The left upper arm of our toy robot links a turning shoulder to a fixed forearm. You have its rear half; 100,000 a year, seen from all sides, in silver.

Datum: centre of the shoulder's slanted face, x outward, y back, z up, in mm. The arm turns about an axis that points outward and dips 30°. The face has a 36.8 mm hole. Behind it, a flange can run between bearing faces 2.3 and 4.65 inside. A drive blade, 3 × 16, reaches from 5.6 to 2 inside. Stop ribs, 5 to 6.8 inside, allow 125° of travel to something 13 to 18 from the axis: with the arm hanging it meets the front one, which ends at y = 0, up the face from the axis; with the arm raised it meets the back one, 13.7 down the face from the axis and from y = 9 back. The drive slips at 0.23 N m at most.

The forearm's top centre is at (15, 16, −18.5), and its axis leans 5° outward going down. Its end wall is bored 20.6, with its inner face 1.7 down. A screw pillar, up to 8 thick, crosses fore and aft 9.8 down. The front half meets yours along both axes.

Both ends are gripped by other shells, so the two halves need no screws of their own: the shoulder closes round one end and the forearm's cuff round the other. I mould it in ABS and paint it silver. The wall is 1.8 mm at hub and spigot. A plain bent hollow, narrowing evenly into the spigot, would leave about 4.5 mm behind the elbow, just above the spigot, where it would be likely to sink and show under the silver. So a bowl widens the hollow there and leaves about 2 to 2.5 mm; most of the rest of the bend has up to about 3 mm. The bowl doesn't reach the side toward the body: just above the spigot, nearly 4 mm is left there, which may still sink and show, so widen the hollow on that side too before the mould is cut. The bowl is open toward the parting, so the core still draws straight out.

The joint has to follow both axes, which lie 16 mm apart in y. The parting therefore steps back from hub to elbow, with its shut-off faces leaning 4°.

At the shoulder a 36.4 mm neck turns in the hole, and a 40.4 mm flange behind it runs between the bearing faces, so the shell carries the arm's weight. Half of a 3.2 × 16.4 mm slot takes the drive blade.

A lug between radii 13 and 18, 4 mm thick at its outer end and thicker inward, meets the stop ribs. At 0.23 N m it sees 0.23 / 0.0155 = 15 N when the arm hangs, and up to 0.23 / 0.009 = 26 N on its slanted side when the arm is raised: under 1 MPa of shear on its 28 mm² root.

At the elbow a 20.6 mm spigot fills the cuff, and a 24.6 mm collar under the end wall stops it pulling out. A cross hole lets the forearm's screw pillar through, which also keeps the forearm from twisting.

The model, in CadQuery:

```python
"""Left upper arm back. The origin is the robot's, on the floor; the brief's datum lies at (91, 0, 263)."""

import math
import cadquery as cq

WALL = 1.8
PIN_DRAFT, SHUT_OFF = 0.8, 4  # the last on edges along which the mould's halves shut on each other
REACH = 50  # the screw pillar's hole runs this far, right through the wall
SCREW = 2.6
SHOULDER = (91, 263)  # x and z of the middle of the dome's slanted face
SHOULDER_TILT = 30  # the arm turns square to that face
ELBOW = (106, 16, 244.5)  # top of the forearm, arm hanging
ARM_SPLAY = 5
ARM_LIFT = 125  # degrees from hanging to fully raised
ARM_HUB = [(0, -5.5), (20.2, -4.3), (20.2, -2.8), (18.2, -2.7), (18.2, 0.3), (13.3, 8.5), (0, 9)]  # radius, and distance from the slanted face
ARM_PARTING = 0.02
ARM_LUG, ARM_STOP = (13, 18, 4), (-6.8, -5)  # radii and thickness of the lug on the hub; the faces of the ribs that stop it
UPPER_ARM = [(102.9, 270.6, 90.3, 248.8, 0, 12.6), (110.5, 266.5, 91.8, 247, 2.5, 13.2), (116.5, 260, 92.3, 245.9, 8, 13.8), (119.7, 252.5, 92.3, 244.8, 13.3, 14.2), (120.1, 246.2, 91.9, 243.7, 16, 14.2)]
UPPER_ARM_ROOM = [(100.3, 269, 91, 252.5, 0, 10), (108.8, 265, 95, 250.5, 2.5, 10.2), (114.2, 258.7, 96.8, 248.5, 8, 9.8), (116.5, 251.6, 98, 246.4, 13.3, 9.4), (114.3, 244.2, 98.1, 242.8, 16, 8.1)]
ELBOW_ROOM = [(117.3, 252.3, 100.6, 248.4, 13.3, 9.1), (117.5, 248.1, 98.6, 246.5, 15, 11)]  # the bowl that widens the room just above the spigot, so the wall doesn't sink
ARM_SPIGOT = [(0, 2), (10.3, 2), (10.3, -2.1), (12.3, -2.25), (12.3, -3.8), (10.3, -3.95), (10.3, -16), (0, -16.4)]
FOREARM_SCREW = ((0, -9.8), 2)  # x and z from the elbow, and level


def polar(r, angle):
    return r * math.cos(math.radians(angle)), r * math.sin(math.radians(angle))


def arm_frame():
    """Its z is the arm's axis, pointing out; its x points up the dome's slanted face."""
    out, down = polar(1, SHOULDER_TILT)
    return cq.Plane(origin=(SHOULDER[0], 0, SHOULDER[1]), xDir=(down, 0, out), normal=(out, 0, -down))


def forearm_place():
    """Where the forearm's own origin lies, with the arm hanging."""
    c, s = polar(1, ARM_SPLAY)
    return cq.Plane(origin=ELBOW, xDir=(c, 0, s), normal=(-s, 0, c))


def turned(profile, frame):
    """A profile (radius, height) revolved about the frame's z."""
    start = cq.Vector(0, 1, 0)
    plane = cq.Plane(origin=frame.origin, xDir=start, normal=start.cross(frame.zDir))
    return cq.Workplane(plane).polyline(profile).close().revolve(360, (0, 0), (0, 1))


def ovals(rows):
    """The wires of oval sections: outer point, inner point, y, half depth."""
    wires = []
    for x0, z0, x1, z1, y, depth in rows:
        a, b = cq.Vector(x0, y, z0), cq.Vector(x1, y, z1)
        middle, half = (a + b) * 0.5, (a - b) * 0.5
        oval = [middle + half * math.cos(t) + cq.Vector(0, depth * math.sin(t), 0) for t in (0.7 + j * math.pi / 6 for j in range(12))]
        wires.append(cq.Wire.assembleEdges([cq.Edge.makeSpline(oval, periodic=True, parameters=list(range(13)))]))
    return wires


def loft(wires, ruled=False):
    return cq.Workplane(obj=cq.Solid.makeLoft(wires, ruled))


def upper_arm_skin():
    """Hub, bent tube and spigot as one body."""
    frame, cuff = arm_frame(), forearm_place()
    return (
        loft(ovals(UPPER_ARM))
        .cut(turned([(0, -0.3), (16, 1), (16, -2), (0, -2)], cuff))
        .union(turned(ARM_HUB, frame))
        .union(turned(ARM_SPIGOT, cuff))
    )


def upper_arm_room(inset):
    """The hollow inside hub, tube and spigot."""
    hub = [(0, inset - 5.5), (18.2 - inset, inset - 4.5), (18.2 - inset, -0.2), (13.3 - 1.3 * inset, 8), (0, 8.3)]
    spigot = [(0, 0.5), (10.3 - inset, 0.1), (10.3 - inset, -18), (0, -18)]
    return (
        loft(ovals(UPPER_ARM_ROOM))
        .union(turned(hub, arm_frame()))
        .union(turned(spigot, forearm_place()))
    )


def before_arm_parting(shift=0.0):
    """All that lies in front of the upper arm's parting, which steps back from the hub to the elbow."""
    frame, cuff = arm_frame(), forearm_place()
    lines = [
        (frame.toWorldCoords((24, 0, h)), frame.toWorldCoords((u, 0, h)))
        for u, h in [(-24, -8), (-19.2, 1), (-15.2, 6.6)]
    ]
    for x0, z0, x1, z1, y, _ in UPPER_ARM[1:]:
        a, b = cq.Vector(x0, y, z0), cq.Vector(x1, y, z1)
        across = (a - b).normalized()
        lines.append((a + across * 6, b - across * 1.0))
    lines.append((cuff.toWorldCoords((20, 0, -20)), cuff.toWorldCoords((-16, 0, -20))))
    move = cq.Vector(0, shift, 0)

    def ahead(p, other):
        return cq.Vector(p.x, -60, p.z) + (p - other).normalized() * ((p.y + 60) * math.tan(math.radians(SHUT_OFF)))

    return loft([cq.Wire.makePolygon([a + move, b + move, ahead(b, a), ahead(a, b)], close=True) for a, b in lines], ruled=True)


def upper_arm_slot():
    return cq.Workplane(arm_frame()).workplane(offset=-6).rect(3.2, 16.4).extrude(4.5)


def upper_arm_hole(depth=10, play=0.25):
    """Hole in the wall that the screw pillar passes, depth from the parting."""
    (x, z), level = FOREARM_SCREW
    size = 2 * SCREW + 2.4 + 2 * (depth + level) * math.tan(math.radians(PIN_DRAFT)) + play
    cuff = forearm_place()
    plane = cq.Plane(origin=cuff.toWorldCoords((x, 2, z)), xDir=cuff.xDir, normal=(0, 1, 0))
    return cq.Workplane(plane).circle(size / 2).extrude(REACH - 2)


def arm_lug():
    inner, outer, thick = ARM_LUG
    slant = (outer - inner) * math.tan(math.radians(ARM_LIFT - 90))
    return (
        cq.Workplane(arm_frame())
        .workplane(offset=-4)
        .polyline([(inner, -ARM_PARTING), (outer, -ARM_PARTING), (outer - 0.05, -thick), (inner + 0.1, -thick - slant)])
        .close()
        .extrude(ARM_STOP[0] - 0.4 + 4)
    )


result = (
    upper_arm_skin()
    .cut(before_arm_parting(ARM_PARTING))
    .cut(upper_arm_room(WALL))
    .cut(loft(ovals(ELBOW_ROOM), ruled=True))
    .cut(upper_arm_slot())
    .cut(upper_arm_hole())
    .union(arm_lug())
)
```
